- 2,000 a year, for the shoulder of a classroom robot arm: it stands the shoulder servo on the turntable.
- Datum: turntable top face and centre. The joint axis is level, 38 mm up.
- Servo: 40 mm long along the joint axis, centred, and 20 mm wide. Its case hangs to 8 mm above the turntable, where its lead comes out.
- Each end face of the servo has four M2 threads, 12.5 and 27.5 mm below the axis and 7.5 mm either side of centre.
- Turntable: four M2.5 bolt holes on a 14 mm circle, at 45° to the joint axis.
- A 20 mm idler disc turns on the axis, starting 1.4 mm off one end face; a 20 mm horn starts 2.5 mm off the other. A moving fork passes 5 mm off both end faces.
- Load: 1.96 N·m about the joint axis at stall.

A U of 2 mm 5052-H32 sheet, laser-cut with two bends, reaches both threaded end faces from one floor. The legs stand 40.2 mm apart: the 0.2 mm lets the servo slide in, and the case screws draw it shut.

Leg and M2 screw head together stand about 3.7 mm off the servo, inside the fork's 5 mm. The idler disc starts closer in than the leg's outer face, so its leg ends in an 11 mm radius cradle that clears the disc by 1 mm. The other leg is cut the same.

The floor is 35 mm wide and the legs taper to the servo's 20 mm. The wide foot gives the four M2.5 screws leverage: 1.96/(4 × 0.0175) = 28 N on average at stall, against 49 N with a 20 mm foot.

Between floor and servo 6 mm stay free for the screw heads and the lead. Each leg also has a 9 mm window.

The model, in build123d:

```python
"""Foot bracket."""

from math import cos, radians, sin
from build123d import *

SHEET, BEND_R = 2, 2
CLEAR = {2: 2.2, 2.5: 2.7, 3: 3.3, 4: 4.4}
SERVO_W = 20
SERVO_H = 40
SERVO_TOP = SERVO_H / 2
CASE_HOLES = [(x, y) for x in (12.5, 27.5) for y in (-7.5, 7.5)]
HORN_TOP = 25
HORN_R = 7
CENTRE_HOLE = 6.5
SHOULDER_H = 38
FOOT_L, FOOT_FLARE, FOOT_PLAY = 35, 10, 0.2  # the play over the servo is drawn shut by the case screws
CRADLE_R = 11
WINDOW_D = 9
WINDOW_X = 20
FORK_MID = HORN_TOP + SHEET / 2
PLATE_MID = SERVO_TOP + SHEET / 2
FOOT_MID = PLATE_MID + FOOT_PLAY / 2
FOOT_LINE = [(-FOOT_MID, SHOULDER_H), (-FOOT_MID, SHEET / 2), (FOOT_MID, SHEET / 2), (FOOT_MID, SHOULDER_H)]


def polar(r, angle):
    return r * cos(radians(angle)), r * sin(radians(angle))


def diagonals(r):
    return [polar(r, 45 + 90 * k) for k in range(4)]


def bent_section(line):
    with BuildSketch() as section:
        with BuildLine():
            FilletPolyline(*line, radius=BEND_R + SHEET / 2)
        trace(line_width=SHEET)
    return section.sketch


leg_top = SHOULDER_H - 8
with BuildPart() as foot:
    with BuildSketch(Plane.YZ):
        add(bent_section(FOOT_LINE))
    extrude(amount=FOOT_L / 2, both=True)
    with BuildSketch(Plane.XZ) as leg:
        half = [(FOOT_L / 2, 0), (FOOT_L / 2, BEND_R + SHEET + 0.5), (SERVO_W / 2, FOOT_FLARE), (SERVO_W / 2, leg_top)]
        Polygon(*half, *[(-x, z) for x, z in half[::-1]], align=None)
        fillet(leg.vertices().group_by(Axis.Y)[2], 5)
        with Locations((0, SHOULDER_H)):
            Circle(CRADLE_R, mode=Mode.SUBTRACT)
        fillet(leg.vertices().group_by(Axis.Y)[-1], 0.8)
        with Locations(*[(y, SHOULDER_H - x) for x, y in CASE_HOLES]):
            Circle(CLEAR[2] / 2, mode=Mode.SUBTRACT)
        with Locations((0, SHOULDER_H - WINDOW_X)):
            Circle(WINDOW_D / 2, mode=Mode.SUBTRACT)
    extrude(amount=FORK_MID, both=True, mode=Mode.INTERSECT)
    with BuildSketch():
        Circle(CENTRE_HOLE / 2)
        with Locations(*diagonals(HORN_R)):
            Circle(CLEAR[2.5] / 2)
    extrude(amount=SHEET, mode=Mode.SUBTRACT)

result = foot.part
```
